Before measuring, a machine checks its sensor on a ceramic sphere; this post holds the sphere above the granite table. The sphere is 25 mm in diameter, on a stem 8 mm thick with an M6 thread 8 mm long, and its centre must stand 178 mm above the table, 18 mm above the stem's seat. The sensor approaches from the sides and from above at many angles. The post screws into any of the table's M10 inserts. These are threaded 18 mm deep, sit 0.5 mm below the surface and lie in holes 20.2 mm wide. Touch probes push with 0.2 N, which may move the sphere by no more than 0.2 µm. It is moved by hand between places. One per machine, 60 a year.

Stiffness sets the diameter. A 28 mm steel post bends 0.2 × 178³ / (3 × 210 000 × 30 200) = 0.00006 mm at the sphere. The same 28 mm also spans the insert's 20.2 mm hole, so the shoulder seats on the flat granite and not on the sunken insert.

But the granite gives too. Under 0.2 × 178 = 35.6 N mm, a full 28 mm disc on granite of 55 000 N/mm² tilts by 3 × 0.94 × 35.6 / (4 × 55 000 × 14³) = 0.00000017, which moves the sphere another 0.00003 mm. Bending and tilt come to 0.00006 + 0.00003 = 0.00009 mm, under half of the 0.2 µm. The real seat, a ring 3.9 mm wide, is softer than the disc, but it would have to tilt four times as far to use up the rest. A 22 mm post would bend 0.00016 mm and tilt by another 0.00006 mm: at least 0.22 µm, a tenth too much, and on a ring only 0.9 mm wide.

The post is 160 mm high, which puts the sphere at 178 mm. Its last 21 mm taper to 10 mm, so a sensor can come in low beside the stem. An M6 thread 10 mm deep in the top takes the stem.

Below the shoulder, the M10 stub is 15 mm long and can't bottom in the insert. A relief behind the thread lets the shoulder pull down fully. A 5.5 mm cross hole, 25 mm up, takes a tommy bar for tightening. The post is turned at both ends from C45 bar and blackened, which protects it without a thick coating on the seat.

The model, in CadQuery:

```python
"""Reference post."""

import math
import cadquery as cq

POST_D = 28
POST_H = 160
PITCH = {3: 0.5, 4: 0.7, 5: 0.8, 6: 1, 8: 1.25, 10: 1.5, 16: 2, 20: 2.5}
DRILL_POINT = math.tan(math.radians(20))  # 140 degrees


def revolved(points):
    """Turns an outline of (radius, z) about z."""
    return cq.Workplane("XZ").polyline(points).close().revolve(360, (0, 0, 0), (0, 1, 0))


def tapped_blind(z, d, depth):
    """A blind hole that ends in the drill's point."""
    pitch = PITCH[d]
    drill_r = round(d - pitch, 1) / 2
    drill_z = z - depth - math.ceil(2.5 * pitch)
    return revolved([
        (0, z),
        (d / 2, z),
        (d / 2, z - depth),
        (drill_r, z - depth),
        (drill_r, drill_z),
        (0, drill_z - drill_r * DRILL_POINT),
    ])


POST_THREAD_L, POST_TIP_D, POST_TIP_L = 15, 10, 21

r = POST_D / 2
post = revolved([
    (0, -POST_THREAD_L),
    (4, -POST_THREAD_L),
    (5, 1 - POST_THREAD_L),
    (5, -3),
    (3.9, -3),
    (3.9, 0),
    (r, 0),
    (r, POST_H - POST_TIP_L),
    (POST_TIP_D / 2, POST_H),
    (0, POST_H),
])
post = post.cut(tapped_blind(POST_H, 6, 10))
post = post.cut(
    cq.Workplane("XZ").center(0, 25).circle(5.5 / 2).extrude(POST_D, both=True)
)  # for a tommy bar

result = post
```
